Background: a film roll hangs on a stainless tube between two posts. This piece closes one end of the tube and is its bearing journal.

Datum: the end face of the tube, positive outward.

- Tube: 50 mm outside, 46 mm bore. The two stay joined for good.
- A flanged bronze bush, bore 20.04 mm, has its flange face at 6.5 mm and its outer end at 17.5 mm.
- The bush also locates the tube endways, with 0.2 mm of play.
- To change the roll, the tube is shifted 16 mm away from this bush and must then lift straight up.
- Load on this end: 175 N, turning slowly by hand.
- Indoors, dusty with lint, never oiled.
- 150 pieces a year.

The 16 mm shift decides the shape. The journal may reach into the bush by less than that, or the tube can't lift out. I end it at 19.5 mm, which is 13 mm past the flange face and 2 mm beyond the bush's outer end. The bush is fully used, and 3 mm remain for the hand.

A shoulder as wide as the tube ends at 6.3 mm, which leaves the 0.2 mm of play. Inside the tube the plug is 45.8 mm across and 30 mm long, so it sits straight before it is welded round the rim. Stainless 304 matches the tube.

The journal is 19.96 mm. At 175 N on 20 x 11 mm it presses with 0.8 MPa, which is light for dry bronze. It is turned from bar, with chamfers to find tube and bush.

The model, in OpenSCAD:

```openscad
// Far plug.

$fn = 96;

CHEEK_T = 9.53;
WALL_T = 12.7;
LEAD = 0.5;  // chamfer of the shoulder's outer edge
WALL_Y = 960;
FRAME_Y = WALL_Y + WALL_T;
SIDE_BEAM = [100, 80, 8];
RAIL_PAD = 20;
RAIL_Y = FRAME_Y + SIDE_BEAM[0] + RAIL_PAD;
FILM_TUBE = [50, 2];
FILM_PLATE_Y = RAIL_Y + CHEEK_T;
JOURNAL_D = 20;
PLUG_LENGTH = 30;
// the shoulder's distance from the machine's middle, and the lengths of a spacer and a collar at the tube's other end; with the spacer out, the tube can shift by 16
FILM_SHOULDER = RAIL_Y - 1.7;
FILM_SPACER = 16;
FILM_COLLAR = 24;
FILM_TUBE_Y = [FILM_SPACER + FILM_COLLAR - FILM_SHOULDER, RAIL_Y - 8];

PLUG_R = FILM_TUBE[0] / 2 - FILM_TUBE[1] - 0.1;
PLUG_RIM = FILM_SHOULDER - FILM_TUBE_Y[1];
PLUG_TIP = FILM_PLATE_Y + 2 - FILM_TUBE_Y[1];
PLUG_CHAMFER = 1;
SHOULDER_R = FILM_TUBE[0] / 2;
JOURNAL_R = JOURNAL_D / 2 - 0.02;

FAR_PLUG = [
    [0, -PLUG_LENGTH],
    [PLUG_R - PLUG_CHAMFER, -PLUG_LENGTH],
    [PLUG_R, -PLUG_LENGTH + PLUG_CHAMFER],
    [PLUG_R, 0],
    [SHOULDER_R, 0],
    [SHOULDER_R, PLUG_RIM - LEAD],
    [SHOULDER_R - LEAD, PLUG_RIM],
    [JOURNAL_R, PLUG_RIM],
    [JOURNAL_R, PLUG_TIP - PLUG_CHAMFER],
    [JOURNAL_R - PLUG_CHAMFER, PLUG_TIP],
    [0, PLUG_TIP]
];

module turned(profile) {
    rotate_extrude() polygon(profile);
}

turned(FAR_PLUG);
```
